A robot's wrist shows its state by a band of light that people must see from all sides. Please design the part that glows.

It goes round a Ø90 neck on the wrist's end housing, in a space 8 mm high between the housing's shoulder and the tool flange. The flange clamps it. A 1 mm silicone gasket lies at each end and should be squeezed to 0.8 mm. The housing outside is Ø96. Light comes from inside through four slots in the neck, each 16 × 7 mm and a quarter turn apart. A camera 58 mm wide stands 5 mm off the housing's side and hides one slot; the camera's middle is 22.5° round from that slot.

The wrist may brush against cartons, and dust must stay out. 400 a year.

Four slots would show as four bright spots through clear plastic, so the ring is opal acrylic, which softens each into a glow. It carries light only a few millimetres sideways, though, and 55 mm of neck lie between two slots, so the band stays dark there. Seen from the side of the slot behind the camera, the next two slots are edge-on: with four slots alone, the light could hardly be seen from there. So the end housing's designer is asked for a fifth slot of 16 × 7 mm with its own light, 45° round from the hidden one, away from the camera's middle. A pillar of the circuit board inside stands behind the middle of that slot, so the light goes beside the pillar. Then a glow shows to every side, though the band stays uneven. The ring is the same all round, so it suits the fifth slot as it is. At 400 a year a mould isn't worthwhile; the ring is turned from opal tube.

Its height is 8 − 2 × 0.8 = 6.4 mm, which gives both gaskets their squeeze when the flange is tightened. The bore is Ø90.1, so the ring slips over the neck without being stretched; acrylic cracks under lasting tension.

The outside is Ø95, half a millimetre inside the housing's surface, so a carton's flat side meets the metal first. That leaves a wall of 2.45 mm. All edges have 0.5 mm chamfers, which keep them from chipping and from cutting the gaskets.

CAD program (CadQuery, mm):

```python
"""Light ring, round the z axis. The housing's shoulder is at z = -80, the tool flange's face at z = -88."""

import cadquery as cq

LEAD = 0.5  # lead-in chamfer
END_R = 48
END_LENGTH = 88
LIGHT_R, LIGHT_HIGH = 45, 8
LIGHT_SEAL_GAP = 0.8


ring = (
    cq.Workplane("XY")
    .workplane(offset=LIGHT_SEAL_GAP - END_LENGTH)
    .circle(END_R - 0.5)
    .circle(LIGHT_R + 0.05)
    .extrude(LIGHT_HIGH - 2 * LIGHT_SEAL_GAP)
    .edges("%CIRCLE")
    .chamfer(LEAD)
)

result = ring
```
